Design the floor piece under each end of a storage stand for four folding tables. Take the floor and the upright's centre line as datums.

The upright is a 102 x 19 mm board whose square lower end sits 84 mm above the floor. It has two 3.5 mm pilot holes, 37 mm deep, at 28 mm each side of the centre line. Tables hang on both sides, the outermost resting 130 mm from the centre line. Any of them may be missing, and someone may press down on one with 10 kg; the stand must not tip.

The full set weighs 220 N, half on each of these pieces. Floors are hard or carpeted and not quite flat. The stand may be 450 mm deep at most. Make 1,200 a year, with no moulds.

Tipping sets the length. At 406 mm the foot reaches 203 mm from the centre, well outside the 130 mm where the outermost table rests, so a downward load there cannot turn the stand over.

It is routed from 30 mm oak set on edge, with the grain lengthwise. The underside is cut away 30 mm high in the middle, leaving a 69 mm pad at each end, so a bump under the middle doesn't make it rock. The relief also hides the screw heads and leaves 54 mm of wood under the upright. A 5 x 90 mm screw then reaches 36 mm into the end grain above.

With 110 N at mid-length, the bending stress there is about 110 x 406 / 4 / 11,900 mm³ = 1 MPa. The top is 84 mm high under the upright and falls to 64 mm toward rounded toes. All the edges round both faces have a 4 mm radius.

CAD program (FreeCAD, mm):

```python
"""Foot."""

import math

import FreeCAD as App
import Part
from FreeCAD import Vector

STAND_ROUND = 4
FOOT_L, FOOT_H, FOOT_T, FOOT_TOE_H, FOOT_RELIEF = 406, 84, 30, 64, 30
FOOT_PITCH = 56
FOOT_CORNERS = [(116, FOOT_RELIEF, 20), (134, 0, 0), (FOOT_L / 2, 0, 0), (FOOT_L / 2, FOOT_TOE_H, 46), (124, FOOT_TOE_H, 60), (88, FOOT_H, 12)]
SCREW_CLEAR, SCREW_BORE = 5.5, 10
SIDES = (-1, 1)
FOOT_HOLES = [s * FOOT_PITCH / 2 for s in SIDES]


def symmetric(half):
    """An outline from the corners of its right half."""
    corners = half + [(-x, y, r) for x, y, r in reversed(half) if x]
    points = [Vector(x, y, 0) for x, y, _ in corners]
    edges = []
    starts, ends = [], []
    arcs = []
    for i, (x, y, r) in enumerate(corners):
        p = points[i]
        if not r:
            starts.append(p)
            ends.append(p)
            arcs.append(None)
            continue
        back = (points[i - 1] - p).normalize()
        ahead = (points[(i + 1) % len(points)] - p).normalize()
        angle = back.getAngle(ahead) / 2
        start = p + back * (r / math.tan(angle))
        end = p + ahead * (r / math.tan(angle))
        middle = p + (back + ahead).normalize() * (r / math.sin(angle) - r)
        starts.append(start)
        ends.append(end)
        arcs.append(Part.Arc(start, middle, end).toShape())
    for i, arc in enumerate(arcs):
        if arc:
            edges.append(arc)
        edges.append(Part.LineSegment(ends[i], starts[(i + 1) % len(starts)]).toShape())
    return Part.Face(Part.Wire(edges))


foot = symmetric(FOOT_CORNERS).extrude(Vector(0, 0, FOOT_T))
rims = [e for e in foot.Edges if abs(e.Vertexes[0].Z - e.Vertexes[-1].Z) < 1e-6]
foot = foot.makeFillet(STAND_ROUND, rims)

# Countersunk screw holes, up from the relief
result = foot
for x in FOOT_HOLES:
    base = Vector(x, FOOT_RELIEF, FOOT_T / 2)
    bore = Part.makeCylinder(SCREW_CLEAR / 2, FOOT_H, base, Vector(0, 1, 0))
    sink = Part.makeCone(SCREW_BORE / 2, 0, SCREW_BORE / 2, base, Vector(0, 1, 0))
    result = result.cut(bore.fuse(sink))

Part.show(result)
```
